Please design the holder for an echo-sounding altimeter that looks down through the floor of an underwater vehicle. The instrument is a stainless cylinder, 46 mm in diameter, 1.05 kg, standing upright with its lower end 22 mm below the floor's top face and its body reaching 132 mm above it. The floor is plastic, 20 mm thick, with a 52 mm hole on the instrument's axis. Two tapped M6 holes go through it at x −33, y ±17 from that axis. The crew must be able to set the height and to pull the instrument out from above without removing the holder. Sea water to 1,000 m; six a year.

A split block does it: two screws hold it to the floor and a third grips the instrument. Acetal is stable in water, machines cleanly and keeps the stainless case from metal contact.

- **Body:** 88 × 60 × 44 mm, with a 46 mm bore. The 44 mm height keeps the cylinder upright.
- **Clamp:** a 2 mm saw slit runs from the bore through the end away from the floor screws. An M6 screw crosses it 33 mm from the axis at half height, free in the near side and threaded in the far one. The 7 mm walls beside the bore bend enough to close.
- **Floor screws:** 6.6 mm holes through the full height. M6 × 60 screws reach 16 mm into the floor.

Loosening only the cross screw frees the altimeter. It is milled from a block; six a year justify nothing more.

The part in OpenSCAD (millimetres):

```openscad
// Altimeter block.

$fn = 96;

PITCH = 1.0;  // M6
CLEAR = 6.6;  // M6, ISO 273 medium
ALTIMETER_AT = [-348, -412];
ALTIMETER_SCREWS = [for (v = [-17, 17]) ALTIMETER_AT + [-33, v]];
SLIT = 2;

size = [88, 60, 44];
corner_r = 6;
bore_r = 23;
eps = 0.01;

// A hole down from the origin.
module drill(d, depth) {
    translate([0, 0, -depth])
        cylinder(d = d, h = depth + eps);
}

// A blind thread, with its core hole three pitches deeper.
module tap(d, depth, pitch = PITCH) {
    drill(d, depth);
    drill(d - pitch, depth + 3 * pitch);
}

module profile() {
    difference() {
        offset(r = corner_r)
            square([size.x - 2 * corner_r, size.y - 2 * corner_r], center = true);
        circle(r = bore_r);
        translate([0, -SLIT / 2])
            square([50, SLIT]);
    }
}

difference() {
    linear_extrude(height = size.z)
        profile();

    for (p = ALTIMETER_SCREWS)
        translate([p.x - ALTIMETER_AT.x, p.y - ALTIMETER_AT.y, size.z])
            drill(CLEAR, size.z + eps);

    // Clamping screw across the slit, from starboard
    translate([33, -size.y / 2, size.z / 2])
        rotate([90, 0, 0]) {
            drill(CLEAR, 30);
            tap(6, 47);
        }
}
```
